Each pole of a 1250 A, 400 V changeover switch needs an insulating enclosure, 2,400 a year, that holds its contacts, shows them to the front (in the front deck) and vents hot arc gas at top and bottom. From the rotor's axis, a 52 mm journal carries the rotor, whose blades reach 55 mm and swing through 48°, two copper terminals 50 mm wide and 15 mm thick leave upward and downward with side notches 6 x 3 mm at 67 mm, M6 tie rods pass at ±40 mm in depth and ±90 mm in height, and bars begin at 104 mm; poles follow every 80 mm and a second deck 135 mm behind. At a fault's peak of 52 kA the next phase pushes each terminal along the axis with 1.1 kN, centred 150 mm out, and the rotor stops on rubber blocks 12 x 12 x 10 mm. A separate wedge fills the 15 mm between each terminal and the next pole or end cover. An arc chute at the top sits on two 4 mm pegs, 65 mm from the axis and 51° and 69° up from the front; the one at the bottom is the same, turned half round.

An arc burns inside, so I choose glass-filled polyester (BMC), which does not melt, and compression mould it.

The housing is a cup 80 mm long and 200 mm high. The next pole's 3 mm floor, or a cover at the end of the row, closes its mouth, so one mould serves every pole and all contacts go in from one side. Walls are 4 mm with 0.5° of draft.

Each terminal slides edge first into a slot 16.5 mm wide at the mouth. A key enters its notch, and 15 mm of solid material behind its edge takes the fault push toward the floor; the wedge passes a push toward the mouth on to the next pole or the end cover. Ribs on the floor back up the rubber blocks.

Spigots of 11 mm round the tie rods enter 11.2 mm seats in the neighbour and centre the poles on each other. The journal bore is 52.5 mm.

A recess of 42 x 55 mm in the front takes a clear window; in the rear deck, the front deck hides it. Three slits of 11 x 2 mm at each end let the gas out, after a rib has forced it round a corner.

CAD program (CadQuery, mm):

```python
"""Pole housing. A cup that its neighbour's floor closes.

The origin is on the rotor's axis, halfway along the pole: z runs along that axis from mouth to floor, x toward the front and y upward.
"""

import cadquery as cq
from math import cos, radians, sin, tan

BOTH = (1, -1)
DRAFT = 0.5
SWITCH_H = 200
WALL = 4
CORNER_R, FLOOR_R = 2.5, 1.5  # inside the mouldings: between two walls, and at a floor
FACE, BAND, LABEL_W, LABEL_D = 3, 62, 11, 1  # the casings' front, and its two label channels
NOTCH_L, NOTCH_W, NOTCH_D, NOTCH_PITCH = 6, 1.5, 2.5, 32  # in a pole's channels, for a label's tabs
POLE_W = 80
FRONT_DECK, DECK_PITCH = 60, 135
TIE_OFF = 40
TIE_Z = 90
SPIGOT_D, SPIGOT_H, SPIGOT_PLAY = 11, 2.5, 0.2  # round each tie rod, they centre a pole on the next
WINDOW_W, WINDOW_H, WINDOW_T, SHROUD_W, SHROUD_D = 42, 55, 2, 18, 8
POLE_FLOOR = 3
TERMINAL_T = 15
KEY_AT = 67
KEY_H = 3
TERMINAL_SLOT = TERMINAL_T + 1.5  # at the mouth; the draft leaves 0.37 of play at the seat
ROTOR_W = 70
JOURNAL = 52
ROTOR_FLOAT = 0.3
ROTOR_SWING = 48
EAR_R, EAR_T, BUFFER_W, BUFFER_T, BUFFER_RIB, BUTTRESS = 43, 7, 12, 10, 5, 8
ARC_T = 1.5
CHUTE_PEGS = ((65, 69), (65, 51))
VENT_XS, VENT_W, VENT_PITCH = (14, 25), 2, 6  # three slits over the pole's own bar, 48 from the next phase
BAFFLE_AT, BAFFLE_L, BAFFLE_T = 85, 27, 2.5  # the arc's gas has to go round it
BAR_W = 50


def polar(radius, angle):
    return radius * cos(radians(angle)), radius * sin(radians(angle))


def row(count, pitch):
    return [(k - (count - 1) / 2) * pitch for k in range(count)]


def drafted(x0, x1, y0, y1, start, end, plane="XY"):
    """An oblong drawn out along the plane's normal; it narrows toward end."""
    return (
        cq.Workplane(plane)
        .workplane(offset=start)
        .center((x0 + x1) / 2, (y0 + y1) / 2)
        .rect(abs(x1 - x0), abs(y1 - y0))
        .extrude(end - start, taper=DRAFT)
    )


def pins(diameter, places, start, end, draft=0):
    return (
        cq.Workplane("XY")
        .workplane(offset=start)
        .pushPoints(places)
        .circle(diameter / 2)
        .extrude(end - start, taper=draft)
    )


POLE_TIES = [(a * TIE_OFF, b * TIE_Z) for a in BOTH for b in BOTH]

mouth, floor, front, back = -POLE_W / 2, POLE_W / 2 - POLE_FLOOR, FRONT_DECK - FACE, FRONT_DECK - FACE - DECK_PITCH
inside, slot, rib = SWITCH_H / 2 - WALL, TERMINAL_SLOT / 2, EAR_T + BUFFER_T

# casing, with its label channels
housing = (
    cq.Workplane("XY")
    .workplane(offset=mouth)
    .polyline([
        (back, -SWITCH_H / 2),
        (front, -SWITCH_H / 2),
        (front, -BAND),
        (front - LABEL_D, -BAND),
        (front - LABEL_D, LABEL_W - BAND),
        (front, LABEL_W - BAND),
        (front, BAND - LABEL_W),
        (front - LABEL_D, BAND - LABEL_W),
        (front - LABEL_D, BAND),
        (front, BAND),
        (front, SWITCH_H / 2),
        (back, SWITCH_H / 2),
    ])
    .close()
    .extrude(POLE_W, taper=DRAFT)
)

# bevel at the joint to the next pole
housing = housing.cut(
    cq.Workplane("XY")
    .box(1, SWITCH_H, 1)
    .rotate((0, 0, 0), (0, 1, 0), 45)
    .translate((front - POLE_W * tan(radians(DRAFT)), 0, -mouth))
)

# on the front, along the lower edge of each channel
for y in (BAND - LABEL_W + 0.8, 0.8 - BAND):
    for z in row(3, NOTCH_PITCH):
        housing = housing.cut(
            drafted(y, y + NOTCH_W, z - NOTCH_L / 2, z + NOTCH_L / 2, front, front - NOTCH_D, "YZ")
        )

# room: one end's sleeves, baffle and guide, and the same turned half round at the other end
guide, sleeve = slot + 3, TIE_Z - 7
room_end = [
    (TIE_OFF + 7, inside),  # tie rod's sleeve
    (TIE_OFF + 7, sleeve),
    (TIE_OFF - 7, sleeve),
    (TIE_OFF - 7, inside),
    (guide, inside),  # terminal's guide
    (guide, BAFFLE_AT + BAFFLE_T),
    (BAFFLE_L, BAFFLE_AT + BAFFLE_T),
    (BAFFLE_L, BAFFLE_AT),
    (guide, BAFFLE_AT),
    (guide, KEY_AT - 2.4),
    (-guide, KEY_AT - 2.4),
    (-guide, inside),
    (7 - TIE_OFF, inside),  # tie rod's sleeve
    (7 - TIE_OFF, sleeve),
    (-7 - TIE_OFF, sleeve),
    (-7 - TIE_OFF, inside),
]
outline = [
    (front - WALL, -inside),
    (front - WALL, inside),
    *room_end,
    (back + WALL, inside),
    (back + WALL, -inside),
    *[(-x, -y) for x, y in room_end],
]
room = cq.Face.makeFromWires(
    cq.Wire.makePolygon([cq.Vector(x, y, mouth) for x, y in outline], close=True)
)
# the corners in which two walls meet, without the tips of the ribs
nooks = [
    v for v in room.Vertices()
    if abs(v.Y) > inside - 0.1 or (abs(abs(v.X) - guide) < 0.1 and abs(v.Y) > BAFFLE_AT - 0.1)
]
room = room.fillet2D(CORNER_R, nooks)
housing = housing.cut(
    cq.Workplane(obj=cq.Solid.extrudeLinear(room, cq.Vector(0, 0, floor - mouth), DRAFT))
)
housing = housing.edges(
    cq.selectors.BoxSelector((back, -SWITCH_H / 2, floor - 0.01), (front, SWITCH_H / 2, floor + 0.01))
).fillet(FLOOR_R)

for s in BOTH:
    # leaves a key for the terminal's notch
    housing = housing.cut(drafted(-slot, slot, s * (KEY_AT - 8), s * SWITCH_H, mouth, BAR_W / 2 - KEY_H))
    housing = housing.cut(drafted(-slot, slot, s * (KEY_AT + 2.2), s * SWITCH_H, mouth, BAR_W / 2))
    for z in row(3, VENT_PITCH):
        housing = housing.cut(
            drafted(s * VENT_XS[0], s * VENT_XS[1], z - VENT_W / 2, z + VENT_W / 2,
                    -s * SWITCH_H / 2, -s * (inside - 1), "XZ")
        )

housing = housing.union(pins(JOURNAL + 6, [(0, 0)], floor, ROTOR_W / 2 + ROTOR_FLOAT, DRAFT))
housing = housing.cut(pins(JOURNAL + 0.5, [(0, 0)], 0, -mouth))

for s, angle in zip(BOTH, (-ROTOR_SWING, 0)):  # ribs behind the buffers, open and shut
    y, end = EAR_R - BUFFER_W / 2, floor - BUFFER_W - 2
    tee = drafted(
        s * rib, s * (rib + BUFFER_RIB), y - BUFFER_W / 2 - 2, y + BUFFER_W / 2 + 2, floor, end
    ).union(
        drafted(s * (rib + BUFFER_RIB / 2), s * (rib + BUFFER_RIB + BUTTRESS), y - WALL / 2, y + WALL / 2, floor, end)
    )
    for turn in (angle, angle + 180):
        housing = housing.union(tee.rotate((0, 0, 0), (0, 0, 1), turn))

housing = housing.union(pins(4, [polar(s * r, a) for r, a in CHUTE_PEGS for s in BOTH], floor, floor - ARC_T))
housing = housing.union(pins(SPIGOT_D, POLE_TIES, mouth, mouth - SPIGOT_H, DRAFT))
housing = housing.cut(pins(SPIGOT_D + SPIGOT_PLAY, POLE_TIES, -mouth, -mouth - SPIGOT_H - SPIGOT_PLAY, DRAFT))
housing = housing.cut(pins(7.8, POLE_TIES, mouth - SPIGOT_H, -mouth, DRAFT))

# window
housing = housing.cut(
    drafted(-WINDOW_H / 2, WINDOW_H / 2, -WINDOW_W / 2, WINDOW_W / 2, front, front - 0.5 - WINDOW_T, "YZ")
)
housing = housing.cut(
    drafted(2 - WINDOW_H / 2, WINDOW_H / 2 - 2, 2 - WINDOW_W / 2, WINDOW_W / 2 - 2, front, front - 2 * WALL, "YZ")
)

for s in BOTH:  # seats for terminal shrouds
    housing = housing.cut(
        drafted(s * (SWITCH_H / 2 - 2), s * SWITCH_H, -SHROUD_W / 2, SHROUD_W / 2, front, front - SHROUD_D, "YZ")
    )

result = housing
```
